A microscope stage chamber needs its heated base, 300 a year, for humid air to 45 °C. It drops into a 160 x 110 mm opening (0.1 to 0.4 larger) on to a 9 mm ledge, hangs at most 10 mm below it, and is clamped by round-tipped 3 mm tongues reaching 2 mm in at both ends, y ±38.5. From its centre, it takes a dish carrier (rim 136.4 x 94.4 x 3 mm, notched 11 mm wide at x 52 in to y 41.2; tub 122 x 81 mm, 9.7 mm below the rim; 3 x 2 mm magnets at ±65, ±25), a 20 W foil heater 0.4 x 6 mm with its lead at front left, a 4 x 3 mm probe sleeve at the left end, y 19, gas from above at (-77, 43), and a cover on M2 screws at (±75.5, ±14) and (±75.5, ±37).

Heat must spread from a thin strip into the carrier's rim, so the base is 6061, milled from plate in two set-ups, drilled for the probe from the left end in a third, and black anodised.

The flange is 159.8 x 109.8 mm, which leaves 0.3 mm in the smallest opening. The 137 x 89 mm foot hangs 8 mm and clears the ledge. A 137 x 95 mm well gives the rim 0.3 mm of play all round, on a ledge 10 mm above the underside, so the tub stays 0.3 mm inside the foot. An 8 mm lug at x 52 fits the rim's notch and admits the carrier one way only.

The heater stands in a 3 mm channel, 7 mm deep, behind a 1.4 mm wall. The channel widens into a wiring bay at the front left. Gas runs in a level 3 x 2.5 mm groove to the well. The probe's seat is 3.6 mm, which squeezes the 4 mm sleeve by 10%. Four end grooves leave 1.5 mm floors for the clamps.

The part in CadQuery (millimetres):

```python
"""Base."""

import cadquery as cq

LENGTH, WIDTH, CORNER = 160, 110, 7
FLANGE = (LENGTH - 0.2, WIDTH - 0.2, CORNER)  # stage insert 160x110, less its play
EDGE = 0.4
FOOT, FOOT_H = (137, 89, 6), 8
BASE_H = 17
WELL, LEDGE_Z = (137, 95, 4), 10
UNDER_VIEW = (123, 82, 6)  # room for the objective
KEY_X = 52
KEY_W = 8
KEY_Y = 41.5
KEY_R = 2.1
CLIP_X, CLIP_Y, CLIP_W, CLIP_Z = 79.5, 38.5, 4, 9.5  # the stage's clips or clamps hold the chamber down by the floors of these grooves
BODY_SCREWS = [(x, y) for x in (-75.5, 75.5) for y in (-37, 37)]
COVER_SCREWS = [(x, y) for x in (-75.5, 75.5) for y in (-14, 14)]
M2 = 2
M2_DEPTH = 7.5
MAGNET_SEAT = 3.1
BASE_MAGNET_DEEP = 3  # with this gap the four pairs pull less than the chamber weighs
HOLDER_MAGNETS = [(x, y) for x in (-65, 65) for y in (-25, 25)]
CHANNEL_WALL, CHANNEL_W = 1.4, 3
BAY_X, BAY_Y, BAY_WALL, BAY_R = -32, -41.5, 1.5, 1.6  # room for the solder joints
BAY_IN, BAY_OUT = -WELL[1] / 2 - CHANNEL_WALL, -WIDTH / 2 + BAY_WALL
HEATER_X = -40
NIPPLE_AT = (-77, 43)
GAS_W, GAS_Z = 3, 14.5  # a level groove with no sump, from under the nipple to over the holder's rim
LEAD_NOTCH = (-79.5, 19, 4)  # leads the probe's wire up from its port, inside the stage's opening
PROBE_AT, PROBE_NOTCH_Z = (LEAD_NOTCH[0] + LEAD_NOTCH[2] / 2, LEAD_NOTCH[1], 14.3), 12
PROBE_SEAT, PROBE_DEEP, PROBE_WAY = 3.6, 4.5, 1.6


def grown(rectangle, by):
    """A rounded rectangle's sizes, so much larger all round."""
    return rectangle[0] + 2 * by, rectangle[1] + 2 * by, rectangle[2] + by


def rounded_block(rectangle, z, height):
    """A block on a rounded rectangle, from z up."""
    length, width, radius = rectangle
    return cq.Workplane("XY", origin=(0, 0, z)).rect(length, width).extrude(height).edges("|Z").fillet(radius)


def notch(x, y, width, z):
    """A round-ended notch that runs from (x, y) out through the nearer end, open above z."""
    return (
        cq.Workplane("XY", origin=(x + (10 if x > 0 else -10), y, z))
        .slot2D(20 + width, width)
        .extrude(BASE_H)
    )


def channel_ring(width):
    """A band along the inner wall of the heater channel, from the bay round the right end to the rear."""
    left_end = cq.Workplane("XY", origin=(HEATER_X - LENGTH, 0, LEDGE_Z)).box(
        LENGTH, WIDTH, BASE_H, centered=(False, True, False)
    )
    return (
        rounded_block(grown(WELL, CHANNEL_WALL + width), LEDGE_Z, BASE_H)
        .cut(rounded_block(grown(WELL, CHANNEL_WALL), LEDGE_Z, BASE_H))
        .cut(left_end)
    )


def channel():
    """The heater channel with its wiring bay."""
    left, right = -LENGTH / 2 + BAY_WALL, -WELL[0] / 2 - CHANNEL_WALL
    heater_end = (
        cq.Workplane("XY", origin=(HEATER_X, -BAY_IN + CHANNEL_W / 2, LEDGE_Z))
        .circle(CHANNEL_W / 2)
        .extrude(BASE_H)
    )
    bay = (
        cq.Workplane("XY", origin=(0, 0, LEDGE_Z))
        .polyline([(left, BAY_Y), (left, BAY_OUT), (BAY_X, BAY_OUT), (BAY_X, BAY_IN), (right, BAY_IN), (right, BAY_Y)])
        .close()
        .extrude(BASE_H)
        .edges("|Z and (>X or >Y)")
        .fillet(BAY_R)
        .edges("|Z")
        .edges(cq.selectors.NearestToPointSelector((left, BAY_OUT, LEDGE_Z)))
        .fillet(CORNER - BAY_WALL)
        .edges("|Z")
        .edges(cq.selectors.NearestToPointSelector((right, BAY_IN, LEDGE_Z)))
        .fillet(WELL[2] + CHANNEL_WALL)
    )
    return channel_ring(CHANNEL_W).union(heater_end).union(bay)


def well():
    """The base's well with its key."""
    key = cq.Workplane("XY", origin=(KEY_X, KEY_Y, LEDGE_Z)).box(
        KEY_W, WIDTH, BASE_H, centered=(True, False, False)
    )
    return (
        rounded_block(WELL, LEDGE_Z, BASE_H)
        .cut(key)
        .edges("|Z")
        .filter(lambda e: e.Center().y > 0 and abs(e.Center().x - KEY_X) < KEY_W)
        .fillet(KEY_R)
    )


base = (
    rounded_block(FLANGE, FOOT_H, BASE_H - FOOT_H)
    .faces("|Z")
    .edges()
    .chamfer(EDGE)
    .union(rounded_block(FOOT, 0, FOOT_H))
    .cut(rounded_block(UNDER_VIEW, 0, BASE_H))
    .cut(well())
    .cut(channel())
)

for x in (-CLIP_X, CLIP_X):
    for y in (-CLIP_Y, CLIP_Y):
        base = base.cut(notch(x, y, CLIP_W, CLIP_Z))
base = base.cut(notch(*LEAD_NOTCH, PROBE_NOTCH_Z))

gas_groove = (
    cq.Workplane("XY", origin=(-WELL[0] / 2, NIPPLE_AT[1], GAS_Z))
    .slot2D(2 * (-WELL[0] / 2 - NIPPLE_AT[0]) + GAS_W, GAS_W)
    .extrude(BASE_H)
)
base = base.cut(gas_groove)

base = (
    base.copyWorkplane(cq.Workplane("XY", origin=(0, 0, BASE_H)))
    .pushPoints(BODY_SCREWS + COVER_SCREWS)
    .hole(M2, M2_DEPTH)
)
base = (
    base.copyWorkplane(cq.Workplane("XY", origin=(0, 0, LEDGE_Z)))
    .pushPoints(HOLDER_MAGNETS)
    .hole(MAGNET_SEAT, BASE_MAGNET_DEEP)
)

# the probe's seat opens into the lead notch, and its way leads on into the well
probe_seat = (
    cq.Workplane("YZ", origin=(LEAD_NOTCH[0], PROBE_AT[1], PROBE_AT[2]))
    .circle(PROBE_SEAT / 2)
    .extrude(PROBE_AT[0] - LEAD_NOTCH[0] + PROBE_DEEP)
)
seat_floor = cq.Plane(
    origin=(PROBE_AT[0] + PROBE_DEEP, PROBE_AT[1], PROBE_AT[2]), xDir=(0, 1, 0), normal=(-1, 0, 0)
)
base = (
    base.cut(probe_seat)
    .copyWorkplane(cq.Workplane(seat_floor))
    .pushPoints([(0, 0)])
    .cskHole(PROBE_WAY, PROBE_SEAT, 118, (LENGTH - WELL[0]) / 2)
)

result = base
```
